The chain guard on a winch has a flat outer wall. It needs a rim that closes the guard over the top and down both sides.

Datum: the drum's axis and the chain's middle plane, positive toward the drum.
- Outer wall: inner face at -15. Its edge is an arch of 92 mm radius, centred 13 mm above the axis, with vertical sides down to 21 mm below the axis.
- Chain: 61 mm radius round the axis, from -8.5 to 8.5.
- A fixed case below has its back's near face at 14.5 and the tops of its walls about 28 mm below the axis, under the rim.
- The opening above those walls may be 8 mm at most.
- A thin back sheet will be fixed inside the rim.
- The outer wall carries the guard; the rim bears only knocks.

One a winch, 200 a year, used outdoors.

The rim follows the wall's edge, which leaves its depth, thickness and lower ends to settle.

It is 28 mm deep, from the wall at -15 to 13. That stops 1.5 mm before the case's back, so the guard can be lifted off without rubbing, and leaves 4.5 mm beside the chain for the back sheet.

Since the rim carries no load, 1.5 mm of 304 is enough. It rolls easily and welds to the outer wall. Its outside matches the 92 mm arch; inside, 90.5 mm leaves about 30 mm to the chain at axis height.

The ends run straight down to the wall's lower edge, 21 mm below the axis. About 7 mm then stays open above the case's walls, inside the 8 mm allowed.

The piece is a plain strip, cut by laser and rolled to the arch with two straight ends. It has no holes, because welds hold it.

CAD program (FreeCAD, mm):

```python
"""Guard band. Its origin is the arch's centre, 13 mm above the drum's axis, on the outer wall's inner face (-15 in the brief); Y points up and Z toward the drum."""

import FreeCAD as App
import Part
from FreeCAD import Vector

FRAME_H = 310
FRAME_Z = 90  # underside above the floor
FRAME_TOP = FRAME_Z + FRAME_H
BLOCK_H = 28  # pillow block KP004
DRUM_Z = FRAME_TOP + BLOCK_H
GUARD_W = 31
GUARD_R = 92
GUARD_Z = DRUM_Z + 13  # centre of the arch
GUARD_LOW = FRAME_TOP + 7
GUARD_T = 3  # of the side, which stands on its own feet
GUARD_BAND_T = 1.5

inner_r = GUARD_R - GUARD_BAND_T
foot_y = GUARD_LOW - GUARD_Z

outer_arch = Part.Arc(Vector(GUARD_R, 0, 0), Vector(0, GUARD_R, 0), Vector(-GUARD_R, 0, 0)).toShape()
left_leg = Part.makePolygon([
    Vector(-GUARD_R, 0, 0),
    Vector(-GUARD_R, foot_y, 0),
    Vector(-inner_r, foot_y, 0),
    Vector(-inner_r, 0, 0),
])
inner_arch = Part.Arc(Vector(-inner_r, 0, 0), Vector(0, inner_r, 0), Vector(inner_r, 0, 0)).toShape()
right_leg = Part.makePolygon([
    Vector(inner_r, 0, 0),
    Vector(inner_r, foot_y, 0),
    Vector(GUARD_R, foot_y, 0),
    Vector(GUARD_R, 0, 0),
])

profile = Part.Wire([outer_arch] + left_leg.Edges + [inner_arch] + right_leg.Edges)
band = Part.Face(profile).extrude(Vector(0, 0, GUARD_W - GUARD_T))

result = band
Part.show(result)
```
